A gear motor drives a lead screw inside an underwater gripper. This part lines the two up and passes the screw's thrust to the gripper's head. Datum: rear face of the screw's bearing, z forward.

- Bearing: 22 mm outside, 11 mm wide. The head's end face meets its front, at z = 11, and must clamp the outer ring.
- Head: outside thread M24 x 1, reaching forward from z = 11.
- Lead screw: an 11 mm hub behind the bearing, to z = -10, takes the motor's shaft. It is locked by an M3 set screw at z = -6, which must be reached after assembly.
- Motor: 24 mm diameter, 10 mm pilot, three M2 threads on a 7.5 mm radius, shaft 14.5 mm long. Torque up to 0.7 N m.
- Thrust up to 1.3 kN either way.
- All of it slides into a 27.6 mm bore. Dry inside. 50 a year.

Alignment decides the process. The thread, the bearing's seat and the motor's pilot are all turned in one chucking, from aluminium bar. It runs dry, so it stays uncoated.

The mount is 26.6 mm outside and 37 mm long. Screwed onto the head, it draws the bearing against a shoulder and clamps its outer ring. The shoulder, between 19.5 and 22 mm diameter, takes 1.3 kN at 16 MPa. The thinnest wall, 1.2 mm at the thread's relief, sees about 14 MPa.

Behind the bearing is a chamber, 19.5 mm across and 14 mm deep. The motor's screw heads reach 9.4 mm from the axis, so they just fit in it, and they stay 2 mm clear of the hub's end. A 3 mm wall carries the motor.

A 4 mm hole in the side, at z = -6, lets a key reach the set screw. Two flats, 24 mm across at the motor's end, take a spanner to tighten the thread, and leave 2.25 mm of wall.

The model, in build123d:

```python
"""Motor mount. Screws onto the head and clamps the bearing's outer ring; z = 0 is the bearing's shoulder."""

import math
from build123d import *

CLEARANCE = {2: 2.4, 3: 3.4, 4: 4.5, 5: 5.5, 6: 6.6}  # ISO 273, medium
RELIEF_W = 2.5
MOUNT_FLATS = 24
FLATS_L = 7
CARTRIDGE_D = 26.6
MOUNT_THREAD = 24
MOUNT_THREAD_L = 9
BEARING = (8, 22, 11)
CHAMBER_D, CHAMBER_L, MOUNT_WALL, MOTOR_PILOT, MOTOR_SCREW_R, KEY_HOLE = 19.5, 14, 3, 10, 7.5, 4
SCREW_SET_Z = -6
ON_FLOOR = (Align.CENTER, Align.CENTER, Align.MIN)


def polar(radius, angle):
    return radius * math.cos(math.radians(angle)), radius * math.sin(math.radians(angle))


def facing(at, z, x=None):
    """A place whose z axis, the way a screw's head looks, is z."""
    return Plane(origin=at, z_dir=z, x_dir=x).location


def radial(radius, angle, z):
    return facing((*polar(radius, angle), z), (*polar(1, angle), 0), (0, 0, 1))


def half_section(outline):
    """The (r, z) outline of a round piece; a point (r, z, radius) is reached by an arc, which turns left if radius is negative."""
    with BuildSketch(Plane.XZ) as section:
        with BuildLine():
            for a, b in zip(outline, outline[1:] + outline[:1]):
                RadiusArc(a[:2], b[:2], b[2]) if len(b) == 3 else Line(a[:2], b[:2])
        make_face()
    return section.sketch


def spanner_flats(across, start):
    """What is cut away to leave two flats."""
    with BuildPart() as waste:
        with Locations([(0, s * across, start) for s in (-1, 1)]):
            Box(2 * across, across, FLATS_L, align=ON_FLOOR)
    return waste.part


MOUNT_MOUTH, MOUNT_END = BEARING[2] + MOUNT_THREAD_L, -CHAMBER_L - MOUNT_WALL
MOUNT_RELIEF_Z = BEARING[2] - 0.5

major, r = MOUNT_THREAD / 2, CARTRIDGE_D / 2
with BuildPart() as mount:
    revolve(half_section([(MOTOR_PILOT / 2, MOUNT_END), (r, MOUNT_END), (r, MOUNT_MOUTH), (major, MOUNT_MOUTH), (major, MOUNT_RELIEF_Z + RELIEF_W),
                          (major + 0.1, MOUNT_RELIEF_Z + RELIEF_W), (major + 0.1, MOUNT_RELIEF_Z), (BEARING[1] / 2 + 0.4, MOUNT_RELIEF_Z),
                          (BEARING[1] / 2, MOUNT_RELIEF_Z - 0.4), (BEARING[1] / 2, 0), (CHAMBER_D / 2, 0), (CHAMBER_D / 2, -CHAMBER_L),
                          (MOTOR_PILOT / 2, -CHAMBER_L)]), Axis.Z)
    with Locations((0, 0, -CHAMBER_L)), PolarLocations(MOTOR_SCREW_R, 3, 60):
        Hole(CLEARANCE[2] / 2, MOUNT_WALL + 1)
    with Locations(radial(r, 0, SCREW_SET_Z)):
        Hole(KEY_HOLE / 2, r)
    add(spanner_flats(MOUNT_FLATS, MOUNT_END), mode=Mode.SUBTRACT)

result = mount.part
```
